Each gripper has three of these sliding jaws, 3,000 a year in all. A lever 3 mm thick drives the jaw through a 2.5 mm cross pin; that pin's axis, in the lever's plane, is the datum. The lever's fork straddles the pin, reaches up to 3.9 mm below it and tilts up to 36°. The jaw runs in a channel 8.2 mm wide and 11 high, centred on the pin's height and 0.4 mm to one side, open at the top under a flat cover. Fully in, the pin is 5 mm from the gripper's axis, where three jaws meet at 120°. An arm joins it from 16 mm outward, with a pocket 5.5 mm wide whose floor is 0.5 below the pin, and M3 screws from below at 21.5 and 29.5. The arm has its own guide further out. Fruit pushes outward with 26 N, 57.5 mm below the pin. Grease must not drip.

Only the inner end needs to bear, since the arm is guided further out. So the jaw has a land 9.1 mm long, hardened and ground to 8.12 × 10.92 mm, for 0.08 mm of play. The shank beyond is relieved by 0.1 mm a side and needs no grinding. I mill it from 420 stainless flat bar, which hardens and resists rust.

The inner end is a 120° point, 4.6 mm from the pin, so three jaws close to 0.4 mm from the axis without touching. The lever's slot is 3.2 mm wide, open above and through the point. Its floor, 4.2 mm under the pin, clears the fork by 0.3 mm and keeps the grease from falling through; what the fork pushes out at the point stays on the channel's floor. The radius along the floor's edges is only 0.2 mm, so it starts 4.0 mm under the pin and clears the fork's edge, 3.9 mm down. A radius of 0.5 mm would start at 3.7 mm, and the lever has only 0.1 mm of room a side, so the fork's edge could rub on it.

Outside, a tongue 5.42 mm wide and 17 long fits the arm's pocket and takes the two M3 threads. The shank's two edges on one side are rounded to 3 mm; the rounds run out before the land, so its square corners still fill the channel.

CAD program (build123d, mm):

```python
"""Jaw. The origin is on the drive pin, in the lever's plane."""

from math import radians, tan
from build123d import *

JAW_HOUSING_H = 15
PIVOT_X, PIVOT_Z = 11, 21.5
FORK_ARM = 12
PIN_X, PIN_Z = PIVOT_X, PIVOT_Z - FORK_ARM
LEVER_SLOT = 3.2
DRIVE_PIN_HOLE = 2.53
ARM_SIDE = 4.5
ARM_X = 23  # its inner end, as it stands
ARM_NOTCH = 4
ROUND_R = 3
CHANNEL_W, CHANNEL_FLOOR = 8.2, 4
CHANNEL_Y = ARM_SIDE - CHANNEL_W / 2
CHANNEL_H = JAW_HOUSING_H - CHANNEL_FLOOR
JAW_PLAY, JAW_RELIEF = 0.08, 0.1
JAW_W, JAW_H = CHANNEL_W - JAW_PLAY, CHANNEL_H - JAW_PLAY
JAW_TAIL, JAW_LAND, JAW_SLOT, JAW_SLOT_FLOOR, JAW_SLOT_R = 4.6, 4.5, 5, -4.2, 0.2  # from the drive pin; the radius stays below the fork
ROUND_RUN = 5  # the rounds run out toward the land, whose square corners close the channel
JAW_SHOULDER = ARM_X + ARM_NOTCH - PIN_X
TONGUE_W, TONGUE_L, TONGUE_SEAT, TONGUE_RAMP = 5.5, 17, 5, 4  # its seat is above the arm's underside
ARM_SCREWS = (5.5, 13.5)
DOWN = (Align.CENTER, Align.CENTER, Align.MAX)


def top_face(z):
    return Plane.XY.offset(z)


def from_above(points, z):
    return Locations(*[Pos(x, y, z) for x, y in points])


def drill(d, depth, lead_in=0):
    Cylinder(d / 2, depth, align=DOWN, mode=Mode.SUBTRACT)
    if lead_in:
        Cone(d / 2, d / 2 + lead_in, lead_in, align=DOWN, mode=Mode.SUBTRACT)


def tongue_outline(start, width):
    with BuildSketch() as outline:
        with Locations((start + TONGUE_L / 2 - width / 2, 0)):
            SlotOverall(TONGUE_L + width, width)
    return outline.sketch


JAW_TOP = JAW_H / 2  # the drive pin lies at half its height
SHANK_TOP = JAW_TOP - JAW_RELIEF
TONGUE_BOTTOM = CHANNEL_FLOOR + TONGUE_SEAT - PIN_Z
TONGUE_SIDE = (TONGUE_W - JAW_PLAY) / 2
JAW_END = JAW_SHOULDER + TONGUE_L


def tail_point(y):
    """The three tails meet at the axis like slices of a cake."""
    return abs(y) * tan(radians(30)) - JAW_TAIL, y


near, far = CHANNEL_Y + JAW_W / 2, CHANNEL_Y - JAW_W / 2
with BuildPart() as jaw:
    with BuildSketch():  # the land
        Polygon(tail_point(0), tail_point(far), (JAW_LAND, far), (JAW_LAND, near), tail_point(near), align=None)
    extrude(amount=JAW_TOP, both=True)
    with BuildSketch():  # shank and tongue
        Polygon((JAW_LAND, far + JAW_RELIEF), (JAW_SHOULDER - TONGUE_RAMP, far + JAW_RELIEF), (JAW_SHOULDER - 1, -TONGUE_SIDE), (JAW_SHOULDER, -TONGUE_SIDE),
                (JAW_SHOULDER, near - JAW_RELIEF), (JAW_LAND, near - JAW_RELIEF), align=None)
        add(tongue_outline(JAW_SHOULDER, 2 * TONGUE_SIDE))
    extrude(amount=SHANK_TOP, both=True)
    with Locations((JAW_SHOULDER, 0, TONGUE_BOTTOM)):
        Box(2 * TONGUE_L, 2 * JAW_W, JAW_H, align=(Align.MIN, Align.CENTER, Align.MAX), mode=Mode.SUBTRACT)
    pilot = ROUND_RUN - ROUND_R
    for s in (1, -1):  # the two rounds and their run-outs
        start = Vector(JAW_LAND + ROUND_RUN, near - JAW_RELIEF + pilot, s * (SHANK_TOP - ROUND_R))
        with BuildSketch(Plane(start, x_dir=(0, -1, 0), z_dir=(-s, 0, 0))) as corner:
            Rectangle(ROUND_RUN, ROUND_R + 1, align=Align.MIN)
            with Locations((ROUND_RUN, 0)):
                Circle(ROUND_R, mode=Mode.SUBTRACT)
        extrude(amount=JAW_END, dir=(1, 0, 0), mode=Mode.SUBTRACT)
        revolve(corner.sketch, Axis(start, (0, 0, 1)), mode=Mode.SUBTRACT)
    with BuildPart(mode=Mode.SUBTRACT) as slot:  # for the lever's fork; its floor keeps the grease from falling through
        with BuildSketch(top_face(JAW_SLOT_FLOOR)):
            SlotCenterToCenter(2 * JAW_SLOT, LEVER_SLOT)
        extrude(amount=JAW_H)
        fillet(slot.edges().group_by(Axis.Z)[0], JAW_SLOT_R)
    with Locations(Plane.XZ):
        Hole(DRIVE_PIN_HOLE / 2)
    with from_above([(JAW_SHOULDER + x, 0) for x in ARM_SCREWS], JAW_TOP):
        drill(3, JAW_H)

result = jaw.part
```
